A micro servo needs its lower end closed, over a circuit board and the rear of its motor. Depths run from the seam towards the base, x from the middle of the case. The case above is 23.18 x 12.18 mm at the seam, with a rebate 22.18 x 11.18 mm and 0.8 mm deep, broken at its corners by columns of 1.4 mm radius round the four screws. The board, 20.4 x 9.6 mm with 2.4 mm corner chamfers, lies 2.2 to 2.8 mm deep with solder ends down to 3.25 mm, and the motor (10 mm round, 8 mm over flats, at x = -6.14) reaches 2.2 mm, its rear boss 3.1 mm. Four 1.2 x 19 mm screws with heads 1.8 mm across and 0.7 mm high enter at (±10.2, ±4.7); their tips must end 15 mm above the seam. A flat ribbon of three 1.1 mm wires leaves at the seam's +x end and may be pulled. The servo must pass a 23.5 x 12.5 mm opening and survive a 1 m drop; 30,000 are needed each year.

The cover is a shallow box, 4.8 mm deep, injection moulded in PA6-GF30 with 0.5° of draft. The floor is 0.8 mm thick, which leaves 1.2 mm under the board for components and solder ends.

- **Seam:** a lip 0.6 mm high enters the rebate with 0.05 mm of play a side. It aligns the parts and slows dust.
- **Lead:** the notch is 3.4 mm wide but only 0.88 mm high, so closing the case squeezes the 1.1 mm wires and takes a pull before the solder does.
- **Drop:** four small ledges stand 0.2 mm below the board's edges. They stay clear in normal use and catch it in a knock.
- **Screws:** counterbores 1.95 mm across and 0.8 mm deep sink the heads below the base and put the tips at the height asked.
- **Motor:** the can overlaps two of the screw columns in plan, so they are cut back round it.

CAD program (CadQuery, mm):

```python
"""Bottom cover. z runs from the seam to the base."""

from math import radians, tan
import cadquery as cq

LENGTH, WIDTH, CORNER_R = 23, 12, 0.6
LOWER_SEAM = 4.8
UPPER_SEAM = 15.2
DRAFT = 0.5
FLARE = (UPPER_SEAM - LOWER_SEAM) * tan(radians(DRAFT))  # each side of the middle case widens so much towards the base
SEAM_BREAK, EDGE_R = 0.15, 0.2
WALL = 1.0
FLOOR = 0.8
LIP_WALL = 0.5
LIP_H = 0.6
LIP_PLAY = 0.05
SMALL_LEAD_IN = 0.15
INSIDE_R = 0.25
DECK_UNDER = 14.6
STAGES = [(0.2, 8, 49), (0.25, 9, 39), (0.3, 10, 30), (0.4, 7, 23)]  # module, pinion, wheel
CENTRE_PLAY = 0.02
CENTRES = [module * (pinion + wheel) / 2 + CENTRE_PLAY for module, pinion, wheel in STAGES]
OUTPUT_X = 5.6
PIN_X = OUTPUT_X - CENTRES[-1]
MOTOR_X = PIN_X - CENTRES[0]
GAP = 0.2
SCREW_X, SCREW_Y = 10.2, 4.7
SCREWS = [(sx * SCREW_X, sy * SCREW_Y) for sx in (-1, 1) for sy in (-1, 1)]
SCREW_CLEAR_D = 1.4
COUNTERBORE_D = 1.95
COUNTERBORE_DEPTH = 0.8
COLUMN_R = 1.4
MOTOR_D = 10
MOTOR_FLATS = 8
MOTOR_L = 12
MOTOR_PLAY = 0.1
BOARD_T = 0.6
BOARD_Z = DECK_UNDER - MOTOR_L - BOARD_T
LEDGE_X, LEDGE_W, LEDGE_REACH = (-4.2, 3), 0.8, 1.1
WIRE_D = 1.1
NOTCH_W, NOTCH_H, NOTCH_FLARE = 3 * WIRE_D + 0.1, 0.8 * WIRE_D, 0.15  # squeezes the ribbon


def level(z):
    return cq.Workplane("XY", origin=(0, 0, z))


def room(length, width, column_r, z):
    """The inside of a case part: a rectangle less the four screw columns."""
    outline = cq.Sketch().rect(length, width).push(SCREWS).circle(column_r, mode="s").reset()
    return level(z).placeSketch(outline)


def pocket(outline, depth, draft=DRAFT):
    """A drafted pocket whose floor meets its walls in a radius."""
    return outline.extrude(depth, taper=draft).edges(">Z").fillet(INSIDE_R)


def notch_outline(x):
    """The lead's notch, in the bottom cover's coordinates."""
    return (
        cq.Workplane("YZ", origin=(x, 0, 0))
        .polyline([(NOTCH_W / 2, NOTCH_H), (-NOTCH_W / 2, NOTCH_H), (-NOTCH_W / 2 - NOTCH_FLARE, -LIP_H), (NOTCH_W / 2 + NOTCH_FLARE, -LIP_H)])
        .close()
    )


def motor_outline(d, flats, x):
    outline = cq.Sketch().circle(d / 2).rect(flats, 2 * d, mode="i")
    return cq.Workplane("XY", origin=(x, 0, 0)).placeSketch(outline)


length, width, inside = LENGTH + 2 * FLARE, WIDTH + 2 * FLARE, LOWER_SEAM - FLOOR
cover = (
    cq.Workplane("XY")
    .placeSketch(cq.Sketch().rect(length, width).vertices().fillet(CORNER_R + FLARE).reset())
    .extrude(LOWER_SEAM, taper=DRAFT)
    .edges(">Z")
    .fillet(EDGE_R)
    .edges("<Z")
    .chamfer(SEAM_BREAK)
)
# lip and board room
lip = room(length - 2 * (LIP_WALL + LIP_PLAY), width - 2 * (LIP_WALL + LIP_PLAY), COLUMN_R + 2 * LIP_PLAY, 0).extrude(-LIP_H)
cover = cover.union(lip).edges("<Z").chamfer(SMALL_LEAD_IN)
cover = cover.cut(pocket(room(length - 2 * WALL, width - 2 * WALL, COLUMN_R, -LIP_H), LIP_H + inside))
motor_room = motor_outline(MOTOR_D + 1.5 * MOTOR_PLAY, MOTOR_FLATS + MOTOR_PLAY, MOTOR_X)
cover = cover.cut(motor_room.extrude(LOWER_SEAM - BOARD_Z - BOARD_T / 2, taper=DRAFT))
# ledges catch the board's edges in a knock
ledges = (
    level(inside)
    .pushPoints([(x, side * (width - LEDGE_REACH - WALL) / 2) for x in LEDGE_X for side in (1, -1)])
    .rect(LEDGE_W, LEDGE_REACH + WALL / 2)
    .extrude(FLOOR + GAP - BOARD_Z)
)
cover = cover.union(ledges)
# the notch grips the lead against the middle case
cover = cover.cut(notch_outline(length / 2 - 2 * WALL).extrude(3 * WALL))
# counterbored screw holes
cover = (
    cover.faces(">Z")
    .workplane(origin=(0, 0, LOWER_SEAM))
    .pushPoints(SCREWS)
    .cboreHole(SCREW_CLEAR_D, COUNTERBORE_D, COUNTERBORE_DEPTH)
)

result = cover
```
